- Supports the free end of a shaft whose cranks swing 118° each way from hanging straight down, which lifts a tray and tips it by 45°. It also stops the swing if control fails.
- Datum: shaft axis.
- Bearing 12 × 28 × 8; the shaft floats lengthwise in it. Load up to 450 N in normal swings, about 1.3 kN against the stops.
- A 6 mm pin through the shaft points up when the tray is level and reaches out 20 mm. It should meet rubber about 6° past the working swing, at up to 25 N m. The rubber sleeves are 10 mm across, on 6 mm steel posts.
- An M8 × 1 proximity switch looks at the crank's pin, 60.75 mm below the axis.
- Floor plate 78.5 below: 4 mm dowels at ±18, M5 screws at ±32.
- Cover pads 21.8 above, M3 at ±22.
- Quantity: 500 yearly.

Three things must agree about one axis: the bearing, the stops and the level switch. All are bored in one set-up in a 10 mm plate of 6061.

The stop posts sit 20 mm from the axis, where the shaft's pin reaches them. Pin and sleeve touch when their centres are 8 mm apart, which is 24° at that radius. The pin starts upright and may turn 118 + 6°, so each post stands 180 − 124 − 24 = 32° from straight down. They meet 18.3 mm from the axis, so at 25 N m a post takes about 1,370 N. Its 5.98 mm hole holds it by a press fit through the plate, with 3 mm of metal left to the bearing seat.

The bearing's outer ring is pressed into 27.98 against a 2 mm lip. The switch's hole lies straight below. A 90 mm foot takes screws and dowels in its edge, and the top narrows to 58 mm under the cover.

The model, in build123d:

```python
"""End block. The shaft's axis is z, and x points down; the plate lies from z = 88, the stops' side, to 98."""

from math import cos, radians, sin
from build123d import *

PRESS = 0.02  # tight seats of bearings and dowels are this much under size
WALL = 3  # covers and tray
HEAD_Z = 924
COVER_TOP = 107
FLOOR_T = 3
TILT_MODULE = 1.5
TILT_SUN = 26
IDLER_TEETH = 19
PINION_TEETH = 17
IDLER_R = TILT_MODULE * (TILT_SUN + IDLER_TEETH) / 2
THROW = IDLER_R + TILT_MODULE * (IDLER_TEETH + PINION_TEETH) / 2
SHAFT_Z = 1005.5  # above the floor
END_FACE = 98
BLOCK_T = 10
BLOCK_BASE = 90
BLOCK_CAP = 58
BLOCK_SHOULDER = 25
END_BACK = END_FACE - BLOCK_T
BLOCK_X = (SHAFT_Z - HEAD_Z - COVER_TOP + WALL + 0.7, SHAFT_Z - HEAD_Z - FLOOR_T)  # top and foot
BLOCK_SCREWS, BLOCK_DOWELS, BLOCK_CAP_SCREWS = (-32, 32), (-18, 18), (-22, 22)
TILT_BEARING = (12, 28, 8)  # 6001
KEYED_HUB = 22
STOP_PIN_D = 6
STOP_R = 20
STOP_ANGLE = 32
PITCH = {2: 0.4, 3: 0.5, 4: 0.7, 5: 0.8, 6: 1, 8: 1.25}


def polar(r, angle):
    return r * cos(radians(angle)), r * sin(radians(angle))


def hole_at(at, way, d, depth, sink=0.0, point=True):
    """A drilled or tapped hole from a point along a direction, with its countersink and the drill's point."""
    mouth = [(sink / 2, 0), (d / 2, (sink - d) / 2)] if sink else [(d / 2, 0)]
    tap_drill = d - PITCH.get(d, 0) if point == "tapped" else d
    end = [(d / 2, depth), (0, depth)]
    if point == "tapped":
        end = [(d / 2, depth), (tap_drill / 2, depth), (tap_drill / 2, depth + 3 * PITCH[d]), (0, depth + 3 * PITCH[d] + 0.3 * tap_drill)]
    elif point:
        end = [(d / 2, depth), (0, depth + 0.3 * d)]
    return Plane(origin=at, z_dir=way).location * Solid.revolve(Face(Wire.make_polygon([(r, 0, z) for r, z in [(0, 0), *mouth, *end]])), 360, Axis.Z)


def holes(points, z, way, d, depth, sink=0.0, point=False):
    """Like holes at (x, y) points, entering at height z, upward (1) or downward (-1)."""
    return [hole_at((x, y, z), (0, 0, way), d, depth, sink, point) for x, y in points]


def edge_holes(across, level, z, way, *hole, **more):
    """Like holes in the edge of a plate: along y (or x) from level, at the places across."""
    return [hole_at((u, level, z) if way[1] else (level, u, z), way, *hole, **more) for u in across]


def block_outline():
    top, foot = BLOCK_X
    with BuildSketch() as outline:
        side = [(top, BLOCK_CAP / 2), (top + BLOCK_SHOULDER, BLOCK_BASE / 2), (foot, BLOCK_BASE / 2)]
        Polygon(*[(x, -y) for x, y in side], *side[::-1], align=None)
    return outline.sketch


BLOCK_THREAD, BLOCK_DOWEL, CAP_THREAD = 11, 8, 9
RING_RELIEF = KEYED_HUB + 2  # keeps the block off the bearing's inner ring


def bearing_block(face):
    """The plate with the bearing's seat, and the holes in foot and top."""
    low, mid = face - BLOCK_T, face - BLOCK_T / 2
    with BuildPart() as block:
        with BuildSketch(Plane.XY.offset(low)):
            add(block_outline())
        extrude(amount=BLOCK_T)
        add(holes([(0, 0)], low, 1, TILT_BEARING[1] - PRESS, TILT_BEARING[2], TILT_BEARING[1] + 0.8) + holes([(0, 0)], low, 1, RING_RELIEF, BLOCK_T), mode=Mode.SUBTRACT)
        add(edge_holes(BLOCK_SCREWS, BLOCK_X[1], mid, (-1, 0, 0), 5, BLOCK_THREAD, point="tapped"), mode=Mode.SUBTRACT)
        add(edge_holes(BLOCK_DOWELS, BLOCK_X[1], mid, (-1, 0, 0), 4 - PRESS, BLOCK_DOWEL, 4.6), mode=Mode.SUBTRACT)
        add(edge_holes(BLOCK_CAP_SCREWS, BLOCK_X[0], mid, (1, 0, 0), 3, CAP_THREAD, point="tapped"), mode=Mode.SUBTRACT)
    return block.part


STOP_POSTS = [polar(STOP_R, side * STOP_ANGLE) for side in (-1, 1)]

with BuildPart() as block:
    add(bearing_block(END_FACE))
    add(holes(STOP_POSTS, END_BACK, 1, STOP_PIN_D - PRESS, BLOCK_T, STOP_PIN_D + 0.6), mode=Mode.SUBTRACT)
    add(holes([(THROW, 0)], END_BACK, 1, 8, BLOCK_T), mode=Mode.SUBTRACT)  # M8 x 1 for the level switch

result = block.part
```
